This plate carries the bowl of a vibratory feeder and shakes with it at 100 Hz, so keep it light and stiff. 600 a year.

Datum: centre of the bowl face, z up; "×4" means every 90°.

- Bowl, up to 6 kg: rim bore 193 mm, 5 mm deep; M8 ×4 on a 166 mm circle from 41.4°.
- Threaded sleeve for the bowl bolt, in the centre: M16 × 1.5, 22 mm long, with a 14 mm nose; it must sit below the face and stop on a ledge.
- Spring packs ×4: 23 mm wide, M8 screw at (11.6, −77, −15.5), entering up to 14.5 mm. The seat leans 14° from upright, top towards +x, and faces −x. Pack and screw head stand 25.3 mm out of it with three leaves and up to 29.4 mm with four, and a key must reach the head.
- Armature: back at z −26.4, M6 threads at (0, ±25.5). It is pulled down with 950 N and must be levelled from above.
- A cover slides out below, so the plate's underside must stay above z −25.

Low moving mass points to aluminium. Nearly every face is functional, so at 600 a year I mill it from 6061-T6 plate, 24.5 mm thick.

The disc is 190 mm across. Only four ears, 29 mm wide, reach out to 202 mm, and steps on them centre the bowl's 193 mm rim. A full disc of that size would add mass where it costs most inertia.

Each pack sits against the leaning wall of a U-shaped notch. A flat 63.5 mm from the centre opens the plate beside it; without that, the screw head would hit the notch's far wall. The seats are tapped 16.5 mm deep.

For the armature there are two bores for M6 pull screws and four M6 threads for jack screws. The jack screws go in from below, and 5.2 mm holes let only their key through from above. The centre thread ends over a ledge with a 12.5 mm bore, which stops the sleeve 0.5 mm below the face.

CAD program (FreeCAD, mm):

```python
"""Top plate. z = 0 is the bowl face."""

from math import cos, hypot, radians, sin, tan
import FreeCAD as App
import Part
from FreeCAD import Vector

QUARTERS = (0, 90, 180, 270)
CLEARANCE = {4: 4.5, 5: 5.5, 6: 6.6, 8: 9}
PITCH = {4: 0.7, 5: 0.8, 6: 1, 8: 1.25, 12: 1.75, 16: 1.5}
TAP_DRILL = {4: 3.3, 5: 4.2, 6: 5, 8: 6.8, 12: 10.2, 16: 14.5}
LEAD_IN = 0.5
PLATE_T = 24.5
PLATE_D = 190
PLATE_FLAT = 63.5
PLATE_EDGE = 0.5
LEAN, SEAT_X = 14, 15.5  # the springs' lean from upright, and where their seat meets the bowl face
NOTCH_R, NOTCH_Y = 12, -65.5
EAR_ANGLE, EAR_W, EAR_D, EAR_FILLET = 300, 29, 202, 3.5
REGISTER_D, REGISTER_H, EAR_EDGE = 193, 5, 1
BOWL_CIRCLE_D, BOWL_ANGLE = 166, 41.4
PULL_Y, JACK_X = 25.5, 9.5
PULL_BORE_D, JACK_BORE_D = 10.5, 5.2
PULL_BORE_H, JACK_BORE_H = 11.5, 10
UPPER_THREAD, BOWL_THREAD = 16.5, 16  # tapped depths
INSERT_OUTER = 16
INSERT_SUNK = 0.5
INSERT_L = 22
INSERT_THREAD = 20
INSERT_LEDGE_D = 12.5
SPRING_R = 77
UPPER_DROP = 16
ORIGIN, Z = Vector(0, 0, 0), Vector(0, 0, 1)


def polar(r, angle, z=0):
    return Vector(r * cos(radians(angle)), r * sin(radians(angle)), z)


def seat(top, drop, quarter=0):
    """The placement of a spring seat at its screw: x outward, y up along the leaves, z out of the seat."""
    along = Vector(sin(radians(LEAN)), 0, cos(radians(LEAN)))
    turn = App.Rotation(Vector(0, -1, 0), along, Vector(-along.z, 0, along.x), "ZXY")
    front = App.Placement(Vector(SEAT_X, -SPRING_R, top) - along * drop, turn)
    return App.Placement(ORIGIN, App.Rotation(Z, quarter)) * front


BOWL_HOLES = [polar(BOWL_CIRCLE_D / 2, BOWL_ANGLE + q) for q in QUARTERS]
PULLS = [Vector(0, y, 0) for y in (-PULL_Y, PULL_Y)]
JACKS = [Vector(x, y, 0) for y in (-PULL_Y, PULL_Y) for x in (-JACK_X, JACK_X)]


def turned(points):
    """A solid of revolution about z from its (radius, z) profile."""
    profile = [Vector(r, 0, z) for r, z in points]
    return Part.Face(Part.makePolygon(profile + profile[:1])).revolve(ORIGIN, Z, 360)


def hole(r, depth, at=ORIGIN):
    """A plain hole down from that point."""
    return Part.makeCylinder(r, depth, at - Z * depth)


def countersunk(r, lead_in, depth, at=ORIGIN):
    """A hole down from that point with a 90 degree lead-in."""
    return turned([(0, 0), (r + lead_in, 0), (r, -lead_in), (r, -depth), (0, -depth)]).translated(at)


def tapped(d, depth):
    """A blind tapped hole down from z = 0: the thread, then the drill's run-out and point."""
    core, end = TAP_DRILL[d] / 2, depth + 1.5 * PITCH[d]
    return turned([(0, 1), (d / 2, 1), (d / 2, -depth), (core, -depth), (core, -end), (0, -end - core * tan(radians(31)))])


def notch():
    """The U of a notch; its walls lean like the springs."""
    x, r = SEAT_X - NOTCH_R, NOTCH_R - PLATE_T * tan(radians(LEAN))
    end = Part.makeCone(r, NOTCH_R, PLATE_T, Vector(x, NOTCH_Y, -PLATE_T), Z, 180)
    section = [(x - NOTCH_R, 0), (x + NOTCH_R, 0), (x + r, -PLATE_T), (x - r, -PLATE_T), (x - NOTCH_R, 0)]
    mouth = Part.Face(Part.makePolygon([Vector(px, NOTCH_Y, pz) for px, pz in section]))
    return end.fuse(mouth.extrude(Vector(0, -PLATE_D / 4, 0))).removeSplitter()


def pinwheel():
    """The pinwheel before its notches: a disc with four ears and four flats."""
    disc = hole(PLATE_D / 2, PLATE_T)
    rim = hole(EAR_D / 2, PLATE_T)
    bar = Part.makeBox(EAR_D, EAR_W, PLATE_T, Vector(0, -EAR_W / 2, -PLATE_T))
    ears = [bar.rotated(ORIGIN, Z, EAR_ANGLE + q).common(rim) for q in QUARTERS]
    body = disc.multiFuse(ears).removeSplitter()
    corners = []
    for e in body.Edges:
        c = e.CenterOfMass
        if abs(c.z + PLATE_T / 2) < 0.01 and abs(hypot(c.x, c.y) - PLATE_D / 2) < 0.01 and abs(c.y) > 1:
            corners.append(e)
    body = body.makeFillet(EAR_FILLET, corners)
    flat = Part.makeBox(
        PLATE_D / 2, PLATE_D / 4, PLATE_T,
        Vector(SEAT_X - NOTCH_R - PLATE_D / 2, -PLATE_FLAT - PLATE_D / 4, -PLATE_T),
    )
    return body.cut([flat.rotated(ORIGIN, Z, q) for q in QUARTERS]).removeSplitter()


plate = pinwheel()
spring_notch = notch()
plate = plate.cut([spring_notch.rotated(ORIGIN, Z, q) for q in QUARTERS]).removeSplitter()

# the steps on the ears centre the bowl's rim
r, ear = REGISTER_D / 2, EAR_D / 2
register = turned([(r, 0), (r, -REGISTER_H), (ear - EAR_EDGE, -REGISTER_H), (ear + 1, -REGISTER_H - EAR_EDGE - 1), (ear + 1, 0)])
plate = plate.cut(register).removeSplitter()
for side in (0, -PLATE_T):
    plate = plate.makeChamfer(PLATE_EDGE, [e for e in plate.Edges if abs(e.CenterOfMass.z - side) < 0.001])

# bowl face: M12 insert in the centre, 4 x M8 on a circle of 166
holes = [
    hole(INSERT_LEDGE_D / 2, PLATE_T),
    hole(TAP_DRILL[INSERT_OUTER] / 2, INSERT_SUNK + INSERT_L),
    countersunk(INSERT_OUTER / 2, LEAD_IN, INSERT_THREAD),
]
for p in BOWL_HOLES:
    holes.append(hole(TAP_DRILL[8] / 2, PLATE_T, p))
    holes.append(countersunk(4, 2 * LEAD_IN, BOWL_THREAD, p))

# two pull screws and four jack screws set the air gap; the jack screws go in from below, and only their key passes above
for p in PULLS:
    holes.append(hole(CLEARANCE[6] / 2, PLATE_T, p))
    holes.append(countersunk(PULL_BORE_D / 2, LEAD_IN, PULL_BORE_H, p))
for p in JACKS:
    holes.append(countersunk(JACK_BORE_D / 2, LEAD_IN / 2, JACK_BORE_H, p))
    holes.append(hole(3, PLATE_T - JACK_BORE_H, p - Z * JACK_BORE_H))
for q in QUARTERS:
    holes.append(tapped(8, UPPER_THREAD).transformed(seat(0, UPPER_DROP, q).toMatrix()))

result = plate.cut(holes).removeSplitter()
Part.show(result)
```
